When a small legged robot is parked, a sprung ball holds each hip by dropping behind a ridge on a turning rim. This part carries the ball plunger. Heights are from the outer face of a 4 mm frame plate; radii are from the hip's axis.

- Plunger: threaded M8 x 1.25, 16 mm long. It points straight at the axis, 6.6 mm above the plate, with its nose at radius 60.2. Its depth is set by turning it.
- The rim's ridges sweep out to radius 59.7.
- The plate has two 3.4 mm holes, 66.5 mm out along the plunger's line and 8.5 mm to each side of it. They can be reached from the plate's back.
- A cover starts 12.5 mm above the plate.
- Load: up to 73 N from the spring along the plunger, and 50 N sideways as the ridge passes.
- Inside a shell that keeps the rain off. 2,000 a year.

This is a nut with a foot, so I keep it a plain block of 12 x 25 x 12 mm, sawn from 6061 bar, with three threads made in a jig. No face needs milling.

The M8 thread runs right through the 12 mm depth, so the plunger can be turned in or out until the ball meets the ridge properly. Its nose is only 0.5 mm from the ridges' path: were the thread left dry, the knocks could turn it, and 0.4 of a turn inward they strike it. It therefore gets medium thread lock when the depth is set, on the middle of its thread, clear of the ball. The lock cures before the hip is driven, and a key can still break it loose to set the depth afresh, with new lock. Two M3 threads at 17 mm spacing take screws from behind the plate, which leaves nothing standing on top under the cover. Between them and the M8 bore there are 3 mm of metal.

The block's inner face lies at radius 60.5, 0.8 mm clear of the ridges. The sideways 50 N at 6.6 mm height tips it with only 0.33 N m, which the 25 mm foot spreads easily. The spring's 73 N tips it harder, with 0.48 N m across the 12 mm side. The screws stand 6 mm from that edge, so this pulls each with 40 N, which is little for an M3. The thinnest place is the 1.4 mm roof over the plunger. The 12 mm height sets it, and the spring pushes along the bore rather than against that roof.

The model, in build123d:

```python
"""Plunger block. x points away from the hip, whose axis lies at x = -66.5; z = 0 is the plate's outer face."""

from build123d import *

PLATE_T = 4
HIP_X = 10
ACT_FACE = 52
PLATE_X = HIP_X + ACT_FACE
DETENT_X = 72.6
PLUNGER_D = 8
PLUNGER_BLOCK = (12, 25, 12)
PLUNGER_SCREWS = (-8.5, 8.5)
CUT = Mode.SUBTRACT


def slab(sketch, z0, z1, mode=Mode.ADD, on=Plane.XY):
    """Extrudes a flat sketch from z0 to z1 of a plane."""
    return extrude(on.offset(z0) * sketch, z1 - z0, dir=on.z_dir, mode=mode)


def discs(points, d):
    with BuildSketch() as flat:
        with Locations(*points):
            Circle(d / 2)
    return flat.sketch


def pad(w, h, r=0, at=(0, 0), turn=0):
    """A rectangle with round corners; with r half of a side, a slot."""
    with BuildSketch() as flat:
        with Locations(at):
            if not r:
                Rectangle(w, h, rotation=turn)
            elif 2 * r < min(w, h):
                RectangleRounded(w, h, r, rotation=turn)
            else:
                SlotOverall(max(w, h), min(w, h), rotation=turn + 90 * (h > w))
    return flat.sketch


def holes(points, d, z0, z1, on=Plane.XY):
    slab(discs(points, d), z0, z1, CUT, on)


PLUNGER_Z = DETENT_X - PLATE_X - PLATE_T

with BuildPart() as block:
    slab(pad(*PLUNGER_BLOCK[:2]), 0, PLUNGER_BLOCK[2])
    holes([(0, y) for y in PLUNGER_SCREWS], 3, 0, PLUNGER_BLOCK[2])
    holes([(0, PLUNGER_Z)], PLUNGER_D, -PLUNGER_BLOCK[0], PLUNGER_BLOCK[0], Plane.YZ)  # M8 x 1.25; medium thread lock keeps the plunger's depth

result = block.part
```
